Design the left wall of a drop tester's column, which also ties the tops of the lift's guides to the foot. Measure from the column's centreline, its front face and the underside of its foot. Foot and top plates are 25 mm thick, with side faces at x = -116 mm, and lie between y 38 and 243; the top plate's underside is at 2160 mm and a cap's at 2185. The foot has M10 threads in that side at y 70, 122, 174 and 226, the top plate at y 174 and 226, all at mid-thickness. A carriage neck 170 mm wide, and 176 mm over its welds, travels through the column's open front. A flat rear cover is screwed on behind y = 250 at x = -105 with M4 screws, at six heights from 60 to 2010 mm. This wall carries half of a 1.1 kNm forward tipping moment. Sixty a year, indoors.

The wall has to be stiff fore and aft, and open in front and behind. A folded channel does that: 4 mm S235 sheet, 250 mm deep and 2184 mm high, with 30 mm lips. Its share of the moment is 550 Nm. Across the row of four foot holes the web alone sees about 15 MPa, and the outermost screw carries about 3.2 kN, or 79 MPa of bearing pressure in 4 mm sheet.

The front lip ends 90 mm from the centreline, 2 mm clear of the neck's welds. The rear lip takes the cover's M4 threads directly. The part is laser-cut and folded with one 4 mm inside radius, and its open shape lets it leave the punch.

The sheet stops 1 mm short of the cap, and its upper holes are 12 mm for M10 screws, against 11 mm at the foot. The guides, not the sheet, then set the column's height.

The model, in CadQuery:

```python
"""Left casing."""

import cadquery as cq

COL_W = 240
COL_H = 2190
LIP = 30
CAP_T = 5
COL_D = 250
CASE_T = 4
END_T = 25
TOP_Z = COL_H - CAP_T - END_T
CASE_H, CASE_HOLE = COL_H - CAP_T - 1, 12  # the casing ends short of the cap and has wide upper holes, so the guides set the height
CASE_BOLTS = [(70 + 52 * k, END_T / 2) for k in range(4)]
HEAD_BOLTS = [(y, TOP_Z + z) for y, z in CASE_BOLTS[2:]]
REAR_BOLTS = [(-(COL_W - LIP) / 2, 60 + 390 * k) for k in range(6)]
CLEAR = {4: 4.5, 5: 5.5, 6: 6.6, 8: 9, 10: 11, 12: 13.5, 16: 17.5}

# Sheet bent with an inside radius of CASE_T
inside = (
    cq.Workplane("XY", origin=(-COL_W / 2 + CASE_T, CASE_T, 0))
    .box(LIP - CASE_T, COL_D - 2 * CASE_T, CASE_H, centered=False)
    .edges("|Z and <X")
    .fillet(CASE_T)
)
casing = (
    cq.Workplane("XY", origin=(-COL_W / 2, 0, 0))
    .box(LIP, COL_D, CASE_H, centered=False)
    .edges("|Z and <X")
    .fillet(2 * CASE_T)
    .cut(inside)
)

wall = cq.Workplane("YZ", origin=(-COL_W / 2, 0, 0))
case_holes = wall.pushPoints(CASE_BOLTS).circle(CLEAR[10] / 2).extrude(CASE_T)
head_holes = wall.pushPoints(HEAD_BOLTS).circle(CASE_HOLE / 2).extrude(CASE_T)
rear_holes = (
    cq.Workplane("XZ", origin=(0, COL_D, 0))
    .pushPoints(REAR_BOLTS)
    .circle(4 / 2)
    .extrude(CASE_T)
)

result = casing.cut(case_holes).cut(head_holes).cut(rear_holes)
```
